Needed: the front housing of a hot-swap drive tray, 300,000 a year, UL 94 V-0. It carries a lever handle and a sliding latch and lets cooling air through.

Datum: tray middle (x, right positive), rear face (y, forward negative), underside (z). In mm:
- Room: x ±36.6, z 0 to 17, forward to y -13.
- Steel web behind, with 2.2 mm screws at (x -31.6, z 12.4) and (26.6, 8.4), reaching 5.7 in.
- Handle on a 2 mm upright pin, knurled at its lower end, at x 30.6, y -8.6; hub z 2.4 to 14.4. It opens 48° and must stop against a face at x 29.1. Its hook, z 3.3 to 11.5, swings out through the right end. When it is open, its heel, z 2.4 to 14.4, stands out through the same end, forward of y -7.7.
- Latch at the left, z 2.4 to 14.4, sliding 2.2 leftward; a 3.6 mm coil spring pushes it back, axis y -2.2, z 7. Barbs on two snap arms hold it in, from y -3.6 to -1: the lower at x -21.9 to -18.9, down to z 1.45, the upper at x -26.5 to -18.9, up to z 15.35. Two light guides, 1.7 wide, at x -27.45 and -25.35, slide with it and slope down to z 0.5 at the rear.
- A 0.1 foil, 66.5 wide, wraps rear, top and bottom as far as y -10.3; folded on top, it needs 1.0 of depth.
- Loads: 97 N at each pin end, 168 N on the stop.

The housing has to be open for air yet hold a loaded pin, so I make it a shallow box: 72.6 × 16.8 mm, 12 mm deep, with 2.2 mm top and bottom plates and 1.6 mm ends. PC-ABS V0 is injection moulded, opening toward the front with 0.5° draft. Slides form the top, the underside and the hook's port.

The foil's recess thins the upper plate to about 1.2 mm. The pin bears on 1.0 mm of that: 97 / (2 × 1.0) = 49 MPa, against about 55 MPa yield. This is the tightest spot. The pin is gripped in the lower plate by a 1.98 mm hole and has a loose 2.1 mm hole above.

The handle's stop is a 5 mm wide post joined to the right screw boss, so both share material. Screw pilots are 1.8 mm. A 1.4 mm slotted grille fills the middle, and a pocket in the left end wall seats the coil spring.

CAD program (FreeCAD, mm):

```python
"""Bezel."""

import FreeCAD as App
import Part
from FreeCAD import Vector
from math import cos, radians, sin, tan

HALF, HEIGHT = 36.3, 16.8
MID = HEIGHT / 2
DRAFT = 0.5
SLOPE = tan(radians(DRAFT))
PLAY = 0.2
FOIL, FOIL_R = 0.1, 0.4
FINGERS = 14
FINGER_PITCH = 4.9
FINGER_ROOT = 2.8
SHIELD_W = (FINGERS - 1) * FINGER_PITCH + FINGER_ROOT
SEAT_LOW, SEAT_HIGH = 0.15, HEIGHT - 2 * (FOIL + FOIL_R)  # the fold lies flush in its recess
LAMP_X = [-27.45, -25.35]
GUIDE_W = 1.7
VENT_R = 0.5
SCREWS = [(-31.6, 12.4), (26.6, MID)]
DEPTH, PLATE, WALL, CORNER_R, EDGE = 12, 2.2, 1.6, 3.3, 0.25
TRAVEL = 2.2  # of the latch
ROOM_X, ROOM_H = HALF - WALL, HEIGHT - 2 * PLATE
RECESS_W, RECESS_Y = SHIELD_W + 0.7, -10.9
GRILLE_Y, GRILLE_T, GRILLE_X, GRILLE_H = -6, 1.4, (-14.8, 17), 11.4
GRILLE_SLOTS = [(-12.6 + 3 * i, 1.85) for i in range(7)] + [(9.2, 3.4), (13.1, 2)]
BOSS_H, PILOT_D, CORNER_BOSS_X, CORNER_CORE, STOP_W, STOP_T = 4.6, 1.8, -29.4, (-34.1, 14.6), 5, 3
HOOK_PORT = [(-9.5, 2.8), (-1.4, 2.8), (-1.4, 12.3), (-3.9, 12.3), (-3.9, 14.4), (-7, 14.4), (-7, 11.8), (-9.5, 11.8)]
GUIDE_SLOT = (LAMP_X[0] - GUIDE_W / 2 - TRAVEL - PLAY, LAMP_X[1] + GUIDE_W / 2 + 2 * PLAY, -8.6, 0)  # in the lower plate
PIVOT = (30.6, -8.6)
PIN_D = 2
PIN_TIGHT = 0.02
PIN_MOUTH = 0.3
OPEN = 48
BODY_LOW, BODY_H = PLATE + PLAY, ROOM_H - 2 * PLAY
TIP_X = -47
END_X = 3.4
BAR_BACK = [(1.75, 3.6), (-9.3, 3.6), (-18.5, 0.3), (-42.3, 0.3), (-43, 1.5), (-45.7, 1.6), (TIP_X, 0.3)]
STOP_X = PIVOT[0] + BAR_BACK[0][0] * cos(radians(OPEN)) - BAR_BACK[0][1] * sin(radians(OPEN))
FINGER_X = -28.9
ARM_X = -18.9
BARB_Y = -3.6
ARMS = [(BODY_LOW, -1, 3), (BODY_LOW + BODY_H, 1, 7.6)]  # snap arms: outer face, the way its barb points, width
COIL_D = 3.6
COIL_Y = -2.2
COIL_Z = 7
COIL_SEAT = 0.45
COIL_X = (-ROOM_X - COIL_SEAT, FINGER_X - WALL + COIL_SEAT)


def block(x0, x1, y0, y1, z0, z1):
    """A box between the given limits."""
    return Part.makeBox(x1 - x0, y1 - y0, z1 - z0, Vector(x0, y0, z0))


def prism(points, direction):
    """A closed outline, extruded."""
    return Part.Face(Part.makePolygon(points + points[:1])).extrude(direction)


def drafted(x0, x1, z0, z1, y0, y1):
    """A block with the given section at y0, narrowing with the draft to y1."""
    inset = abs(y1 - y0) * SLOPE
    low = (x0, x1, z0, z1)
    high = (x0 + inset, x1 - inset, z0 + inset, z1 - inset)
    if y1 < y0:
        y0, y1, low, high = y1, y0, high, low
    return Part.makeWedge(low[0], y0, low[2], high[2], high[0], low[1], y1, low[3], high[3], high[1])


def edges_along(shape, axis):
    """The straight edges parallel to an axis."""
    return [e for e in shape.Edges if abs(e.tangentAt(e.FirstParameter).dot(axis)) > 0.999]


def room(half_width, y):
    """The space between the plates, widening with the draft from the grille to y."""
    flare = abs(y - GRILLE_Y) * SLOPE
    half_height = ROOM_H / 2 + flare
    return drafted(-half_width - flare, half_width + flare, MID - half_height, MID + half_height, y, GRILLE_Y)


def barb_slot(width):
    return ARM_X - width - TRAVEL - PLAY, ARM_X


bezel = prism(
    [Vector(-HALF, 0, 0), Vector(-HALF + DEPTH * SLOPE, -DEPTH, 0), Vector(HALF, -DEPTH, 0), Vector(HALF, 0, 0)],
    Vector(0, 0, HEIGHT),
)
corner = Vector(HALF, -DEPTH, MID)
bezel = bezel.makeFillet(CORNER_R, [e for e in bezel.Edges if e.CenterOfMass.distanceToPoint(corner) < 0.001])
rim = [
    e
    for e in bezel.Edges
    if abs(e.CenterOfMass.z - MID) > MID - 0.001 and e.CenterOfMass.y < -EDGE and e.CenterOfMass.x > 1 - HALF
]
bezel = bezel.makeFillet(EDGE, rim)
bezel = bezel.cut(room(ROOM_X, -DEPTH)).cut(room(ROOM_X, 0))

# the end wall clears the open handle's heel
heel = block(PIVOT[0], PIVOT[0] + END_X + PLAY, PIVOT[1] - DEPTH, PIVOT[1], 0, HEIGHT)
heel = heel.rotated(Vector(*PIVOT, 0), Vector(0, 0, 1), OPEN)
bezel = bezel.cut(heel.common(room(HALF, -DEPTH)))

hook_port = prism([Vector(HALF, y, z) for y, z in HOOK_PORT], Vector(-2 * WALL, 0, 0))
bezel = bezel.cut(hook_port)

grille = block(*GRILLE_X, GRILLE_Y, GRILLE_Y + GRILLE_T, PLATE / 2, HEIGHT - PLATE / 2)
for x, width in GRILLE_SLOTS:
    vent = block(
        x - width / 2, x + width / 2, GRILLE_Y, GRILLE_Y + GRILLE_T, MID - GRILLE_H / 2, MID + GRILLE_H / 2
    )
    grille = grille.cut(vent.makeFillet(VENT_R, edges_along(vent, Vector(0, 1, 0))))
bezel = bezel.fuse(grille)

# boss in the upper left corner
corner_boss = drafted(
    WALL / 2 - HALF, CORNER_BOSS_X, SCREWS[0][1] - BOSS_H / 2, HEIGHT - PLATE / 2, GRILLE_Y, 0
)
bezel = bezel.fuse(corner_boss)

# post that stops the open handle, with the right boss
for limits in (
    (-STOP_T, 0, PLATE / 2, HEIGHT - PLATE / 2),
    (GRILLE_Y, 0, MID - BOSS_H / 2, MID + BOSS_H / 2),
):
    bezel = bezel.fuse(block(STOP_X - STOP_W, STOP_X, *limits))

for x, z in [*SCREWS, CORNER_CORE]:
    pilot = Part.makeCone(
        PILOT_D / 2, PILOT_D / 2 + GRILLE_Y * SLOPE, -GRILLE_Y, Vector(x, 0, z), Vector(0, -1, 0)
    )
    bezel = bezel.cut(pilot)

for z, up, width in ARMS:  # slots for the latch's barbs, under the shield
    z0, z1 = sorted((z, z + up * BODY_LOW))
    bezel = bezel.cut(block(*barb_slot(width), BARB_Y - PLAY / 2, 0, z0, z1))
bezel = bezel.cut(block(*GUIDE_SLOT, 0, BODY_LOW))

# a pocket for one end of the latch spring, open to the rear
coil_r = (COIL_D + PLAY) / 2
coil_top = Vector(COIL_X[0], COIL_Y, COIL_Z + coil_r)
coil_bottom = Vector(COIL_X[0], COIL_Y, COIL_Z - coil_r)
coil_arc = Part.Arc(coil_top, Vector(COIL_X[0], COIL_Y - coil_r, COIL_Z), coil_bottom).toShape()
coil_sides = Part.makePolygon(
    [coil_bottom, Vector(COIL_X[0], 0, COIL_Z - coil_r), Vector(COIL_X[0], 0, COIL_Z + coil_r), coil_top]
)
coil_seat = Part.Face(Part.Wire([coil_arc, *coil_sides.Edges])).extrude(Vector(COIL_SEAT, 0, 0))
bezel = bezel.cut(coil_seat)

# recesses for the shield
recess = block(-RECESS_W / 2, RECESS_W / 2, RECESS_Y, 0, 0, HEIGHT)
seat = block(-RECESS_W / 2, RECESS_W / 2, -2 * DEPTH, 0, SEAT_LOW, SEAT_HIGH)
seat = seat.makeFillet(FOIL_R, edges_along(seat, Vector(1, 0, 0)))
bezel = bezel.cut(recess.cut(seat))

for d, z in ((PIN_D - PIN_TIGHT, 0), (PIN_D + PLAY / 2, MID)):  # the pin's knurl bites in the lower plate
    bezel = bezel.cut(Part.makeCylinder(d / 2, MID, Vector(*PIVOT, z)))

# lead-in for the pin
pin_r = (PIN_D - PIN_TIGHT) / 2
lead_in = Part.makeCone(pin_r + PIN_MOUTH, pin_r, PIN_MOUTH, Vector(*PIVOT, SEAT_LOW))
bezel = bezel.cut(lead_in)

result = bezel.removeSplitter()
Part.show(result)
```
